The fixed centre of a flat outer-rotor lift motor: it carries the wound stator and the shaft's bearings. Heights are from the face it stands on, radii from the shaft's axis.

- Four M3 screws come up through that face on a 30 mm circle. The winding's leads leave through a 10 mm hole in it, 24 mm from the axis and midway between two of the screws. A rubber grommet with a 4 mm groove lines it, and grips the 2 mm wall under the face and the base's floor together.
- Stator: 22 mm bore, 70 mm outside, from 12 to 19 mm up. Its coils reach 2.5 mm further at both ends.
- Two bearings, 6 × 15 × 5 mm, pressed in by their outer rings: one from 0 to 5 mm, one from 19.5 to 24.5. A 14.9 mm spacer goes in between them.
- The rotor turns round all this. Its 80 mm rim starts 9.5 mm up and its ceiling is at 26.5 mm.
- Thrust 46 N, reaction torque 1.2 N·m at most.
- Light rain. Yearly need: 400.

Both bearings and the stator must share one axis, so I turn the base from 6061 bar. The bearing seat is a single 14.99 mm bore, open at the bottom, so that both bearings and the spacer go in from one side. A lip with a 13 mm opening stops the upper one.

The stator slides over a 21.96 mm hub on to a shoulder 12 mm up. Peak torque puts 1.2 N·m / 11 mm = 109 N on about 480 mm² of bond, or 0.23 MPa.

Below the coils the base spreads to a 76 mm rim that ends 1 mm under the rotor. A recess leaves a floor 2 mm thick and room for the leads. Round the hub, a ring 5 mm high gives the M3 screws their thread.

Eight 10 mm holes pierce the floor at 45° steps. One passes the leads, whichever of its four screw positions the base takes.

CAD program (build123d, mm):

```python
"""Motor base. The face it stands on is at z = 10, not at 0."""

from build123d import *

POD_TOP = 10
LEAD_HOLE = (-24, 10)
MOTOR_BOLT_CIRCLE = 30
STATOR_BORE = 22
STATOR_Z = 22
BEARING_696 = (6, 15, 5)
RING_FIT = 0.01
UPPER_BEARING_Z, BASE_LIP_D, BASE_TOP, BASE_RIM, BASE_FLOOR = 29.5, 13, 35.7, 18.5, 12
BASE_OUTSIDE = [(31.5, POD_TOP), (32, POD_TOP + 0.5), (32, 12), (38, 16.5), (38, BASE_RIM), (12.5, BASE_RIM), (12.5, STATOR_Z),
                (STATOR_BORE / 2 - 0.02, STATOR_Z), (STATOR_BORE / 2 - 0.02, BASE_TOP - 0.5), (STATOR_BORE / 2 - 0.5, BASE_TOP)]
BASE_SEAT = (BEARING_696[1] - RING_FIT) / 2
BASE_INSIDE = [(BASE_SEAT + 0.3, POD_TOP), (BASE_SEAT, POD_TOP + 0.3), (BASE_SEAT, UPPER_BEARING_Z + BEARING_696[2]),
               (BASE_LIP_D / 2, UPPER_BEARING_Z + BEARING_696[2]), (BASE_LIP_D / 2, BASE_TOP)]
BASE_HUB, BASE_WELL, BASE_LEDGE = (12.5, 15), (17.5, 30.5), (35.5, 16)  # radius and top of the screws' ring; radii of the floor; radius and top of the ledge
BASE_VENT = (-LEAD_HOLE[0], LEAD_HOLE[1], 8)  # circle radius, diameter, count


def outline(points, plane=Plane.XY, radius=0):
    """A polygon on a plane, its corners rounded."""
    with BuildSketch(plane) as sketch:
        with BuildLine():
            Polyline(*points, close=True)
        make_face()
        if radius:
            fillet(sketch.vertices(), radius)
    return sketch.sketch


def section(points):
    """Half of a turned piece's section, from (radius, z) points."""
    return outline(points, Plane.XZ)


(hub, seat), (inner, outer), (ledge, step) = BASE_HUB, BASE_WELL, BASE_LEDGE
recess = [(hub, BASE_RIM), (hub, seat), (inner, seat), (inner, BASE_FLOOR), (outer, BASE_FLOOR), (outer, step), (ledge, step), (ledge, BASE_RIM)]
with BuildPart() as base:
    revolve(section([*BASE_OUTSIDE, *reversed(BASE_INSIDE)]), Axis.Z)
    revolve(section(recess), Axis.Z, mode=Mode.SUBTRACT)
    with Locations((0, 0, seat)):
        with PolarLocations(BASE_VENT[0], BASE_VENT[2]):
            Hole(BASE_VENT[1] / 2, seat - POD_TOP)
        with PolarLocations(MOTOR_BOLT_CIRCLE / 2, 4, 45):
            Hole(3 / 2, seat - POD_TOP)

result = base.part
```
